On the inboard side of a field robot's right front wheel, this part keeps thrown mud out of the electrical bay and lets in cooling air. Measure x rearward from the axle, y outward from the robot's middle and z up from the ground.

The tyre is 508 mm across, with its inner face at y 279. A sill's top lies at z 406. A 30 mm square rail has its outer face at y 245, between z 538 and 568, with M5 threads at x −190 and 220, z 553. Two 30 mm cross tubes at the same height, centred at x −305 and 338, reach out to y 330. The body skirt's inside is at y 333. The space ends at x −320 and 353.

A rolled splash hood will be welded to the outer face, and a filter pocket to the inner face. Air enters the pocket behind z 475 to 507, 350 mm wide about the axle: at least 2,500 mm², with nothing over 12 mm passing. 30 a year.

The bay needs a wall beside the tyre and a roof over it, and one folded sheet gives both without a seam where mud strikes. It is 1.5 mm DC01, laser cut, bent once and powder coated after the hood and the pocket are welded on.

- **Wall:** from the sill at z 406 up to 537, just under the cross tubes, and 671 mm long, which leaves 1 mm at each end.
- **Roof:** between the cross tubes the sheet runs on up the rail's face, then turns outward at z 566 to y 332, close to the skirt. It clears each tube by 1 mm.
- **Screws:** two 6.6 mm holes for M5 allow for the scatter of bend and frame.
- **Air:** 39 holes of 10 mm give 3,060 mm² and stop larger stones. Three staggered rows keep at least 6 mm of metal between holes, and all lie within the height of the filter pocket.

The model, in CadQuery:

```python
"""Front guard right.

X points to the rear from midway between the axles, so the front axle is at x -300; Y points to the robot's right, Z up from the ground.
"""

import cadquery as cq

PANEL_HOLE = 6.6

WHEELBASE = 600
AXLE_X = (-WHEELBASE / 2, WHEELBASE / 2)
SKIN, PANEL = 1.5, 2  # sheet thicknesses; every inside bend radius is one thickness
HALF_W = 335
X_FRONT = -622
X_SEAM = 68
Z_WAIST = 570
X_BULKHEAD = X_FRONT + PANEL
GUARD_SCREW_X = (-490, -80)
INLET_ROWS, INLET_D, INLET_PITCH = ((14, 480), (13, 491), (12, 502)), 10, 24  # holes and height of each row
RAIL_Y = 230
Z_CHASSIS = 400
SILL_T = 6
TUBE = 30
FRAME_HALF = RAIL_Y + TUBE / 2
WAIST_HALF = HALF_W - 5
Z_SILL = Z_CHASSIS + SILL_T
Z_SHELF = Z_WAIST - PANEL
WAIST_X = (X_BULKHEAD + TUBE / 2, X_SEAM - TUBE)


def make_front_guard_right():
    """A splash wall from the sill up to the waist rail; its flange roofs the wheel arch between the waist tubes."""
    x0, x1 = X_BULKHEAD + 1, X_SEAM - TUBE / 2 - 1
    below, roof = Z_SHELF - TUBE - 1, Z_SHELF - 2
    wall = cq.Workplane("XZ", origin=(0, FRAME_HALF, 0))
    guard = wall.moveTo(x0, Z_SILL).lineTo(x1, Z_SILL).lineTo(x1, below).lineTo(x0, below).close().extrude(-SKIN)

    start, end = WAIST_X[0] + TUBE / 2 + 1, WAIST_X[1] - TUBE / 2 - 1
    flange = (
        cq.Workplane("YZ", origin=(start, 0, 0))
        .polyline([
            (FRAME_HALF, below),
            (FRAME_HALF, roof),
            (WAIST_HALF + 2, roof),
            (WAIST_HALF + 2, roof - SKIN),
            (FRAME_HALF + SKIN, roof - SKIN),
            (FRAME_HALF + SKIN, below),
        ])
        .close()
        .extrude(end - start)
    )
    middle = (start + end) / 2
    inside = cq.selectors.NearestToPointSelector((middle, FRAME_HALF + SKIN, roof - SKIN))
    outside = cq.selectors.NearestToPointSelector((middle, FRAME_HALF, roof))
    flange = flange.edges("|X").edges(inside).fillet(SKIN)
    flange = flange.edges("|X").edges(outside).fillet(2 * SKIN)
    guard = guard.union(flange)

    screws = [(x, Z_SHELF - TUBE / 2) for x in GUARD_SCREW_X]
    guard = guard.cut(wall.pushPoints(screws).circle(PANEL_HOLE / 2).extrude(-SKIN))
    for count, z in INLET_ROWS:  # cooling air for the servo drives
        inlets = (
            cq.Workplane("XZ", origin=(AXLE_X[0], FRAME_HALF, z))
            .rarray(INLET_PITCH, 1, count, 1)
            .circle(INLET_D / 2)
            .extrude(-SKIN)
        )
        guard = guard.cut(inlets)
    return guard


result = make_front_guard_right()
```
